We need the outer housing of a position sensor that screws to the rear of a welding clamp, 1,500 a year. It faces spatter, and its inside is filled with resin.

Datum: the middle of its lower edge, on the clamp's rear face; x outward, y across, z up. M4 threads wait at y ±12.5, z 26. A fixture bracket begins at z 30.5, and the width limit is 35 mm.

Inside sits a 1 mm circuit board with its inner face at x 4.2. It is 29.4 mm wide up to z 19.6, with a 12.2 mm tab up to z 27.4, and has 1.6 mm holes at y ±11.5, z 14.5. Three 2 mm lamps must show at z 24.7, y -4.7, -1.5 and 1.7. An M8 plug points down at x 0, y 0; its neck is 7 mm with 6 mm flats. A carrier closes the back with a plate 31.6 mm wide and 1.2 mm thick, z 1 to 20.7. The plate's middle 13.8 mm is open into the carrier's trough, which also lies behind the board's tab and holds the other half of the plug's neck.

The sensor must return to the same place after removal.

Spatter, resin and small details inside suit a moulding in glass-filled PBT. The cover is an open box, parted at its back, so one straight pull frees it. Draft is 0.6° on the outside and 1° in the main cavity.

The outside is 34 x 29.5 x 8 mm with a 1.4 mm front wall. Both upper corners are cut back to 4 mm thick lugs, which sink the screw heads. Their holes are 4.3 mm at the mouth and taper slightly, close on the M4 screws, so the sensor returns to its place.

The cavity follows the board: wide below, with a narrow tab between the lugs for the lamps. Two 3 mm posts set the board's depth and 1.5 mm pegs locate it. Three 2 mm holes take light pipes.

A 1.2 mm step around the wide part of the back receives the closing plate flush. The lower wall holds half of the plug's neck, flats included, so the plug cannot turn.

The model, in build123d:

```python
"""Sensor cover."""

from build123d import *

WIDTH = 34  # of the cover, across the clamp
HALF = WIDTH / 2
MOUNT_Y = 12.5
SENSOR_H, SENSOR_T, SENSOR_WALL = 29.5, 8, 1.4
SENSOR_SCREW_Z, LUG_T, LUG_NOTCH_R = 26, 4, 4.3
LUG_HOLE = 4.3  # close on its screw, so that the switching points come back after refitting
LAMP_Y, LAMP_Z, LAMP_D = [-1.5 + 3.2 * k for k in (-1, 0, 1)], 24.7, 2
DRAFT = 1
TRAY_HALF, TRAY_LOW, TRAY_HIGH, TAB_HALF = 15.3, 1.5, 20.2, 6.7
LID_T = 1.2
LID_LAP = 0.6
BOARD_T = 1
BOARD_X = 4.2
PEGS = [(-11.5, 14.5), (11.5, 14.5)]
PEG_D = 1.5
POST_D = 3
PLUG_NECK_D = 7
PLUG_FLATS = 6
ABOVE = (Align.CENTER, Align.CENTER, Align.MIN)


def outline(corners):
    """A flat face through corners (x, y) or (x, y, radius)."""
    face = Face(Wire.make_polygon([c[:2] for c in corners]))
    for x, y, r in (c for c in corners if len(c) == 3):
        face = face.fillet_2d(r, [min(face.vertices(), key=lambda v: (v.X - x) ** 2 + (v.Y - y) ** 2)])
    return face if face.normal_at().Z > 0 else -face


def facing(at, way):
    return Plane(origin=at, z_dir=way).location


def tray_outline(grow=0.0, low=TRAY_LOW, r=1.0):
    """The room in the sensor cover: wide below the screw lugs, with a tab between them.."""
    a, b, high, top = TRAY_HALF + grow, TAB_HALF + grow, TRAY_HIGH + grow, SENSOR_H - TRAY_LOW + grow
    return outline([(-a, low, r), (a, low, r), (a, high, r), (b, high, r), (b, top, r), (-b, top, r), (-b, high, r), (-a, high, r)])


def lid_outline(play=0.0):
    a, low, high = TRAY_HALF + LID_LAP - play, TRAY_LOW - LID_LAP + play, TRAY_HIGH + LID_LAP - play
    return outline([(-a, low, 1), (a, low, 1), (a, high, 1), (-a, high, 1)])


def plug_neck(play=0.0):
    with BuildSketch() as neck:
        Circle(PLUG_NECK_D / 2 - play)
        Rectangle(PLUG_NECK_D, PLUG_FLATS - 2 * play, mode=Mode.INTERSECT)
    return neck.sketch


def plug_seat():
    """The M8 plug's neck lies half in the cover and half in the carrier."""
    with BuildPart() as seat:
        extrude(Plane.XY.offset(-1) * plug_neck(), TRAY_LOW + 2)
    return seat.part


def cover_room():
    """What the core of the cover's mould forms."""
    floor = SENSOR_T - SENSOR_WALL
    with BuildPart() as room:
        extrude(Plane.YZ * tray_outline(), floor, taper=DRAFT)
        extrude(Plane.YZ * lid_outline(), LID_T)
        add(plug_seat())
        with Locations(*[facing((floor, y, z), (-1, 0, 0)) for y, z in PEGS]):
            Cylinder(POST_D / 2, floor - BOARD_X - BOARD_T, align=ABOVE, mode=Mode.SUBTRACT)
            Cylinder(PEG_D / 2, floor - BOARD_X + 0.5, align=ABOVE, mode=Mode.SUBTRACT)
    return room.part


with BuildPart() as part:
    with BuildSketch(Plane.YZ):
        with Locations((0, SENSOR_H / 2)):
            RectangleRounded(WIDTH, SENSOR_H, 0.3)
    extrude(amount=SENSOR_T, taper=DRAFT * 0.6)
    for way in (-1, 1):  # the screw heads sit in the upper corners
        with BuildSketch(Plane.YZ.offset(SENSOR_T)):
            with Locations((way * (MOUNT_Y - LUG_NOTCH_R + HALF / 2), SENSOR_SCREW_Z - LUG_NOTCH_R + HALF / 2)):
                RectangleRounded(HALF, HALF, LUG_NOTCH_R - 1)
        extrude(amount=LUG_T - SENSOR_T, taper=DRAFT, mode=Mode.SUBTRACT)
        with BuildSketch(Plane.YZ.offset(LUG_T)):
            with Locations((way * MOUNT_Y, SENSOR_SCREW_Z)):
                Circle(LUG_HOLE / 2)
        extrude(amount=-LUG_T, taper=DRAFT, mode=Mode.SUBTRACT)
    add(cover_room(), mode=Mode.SUBTRACT)
    with Locations(*[facing((SENSOR_T, y, LAMP_Z), (1, 0, 0)) for y in LAMP_Y]):
        Hole(LAMP_D / 2, SENSOR_WALL)

result = part.part
```
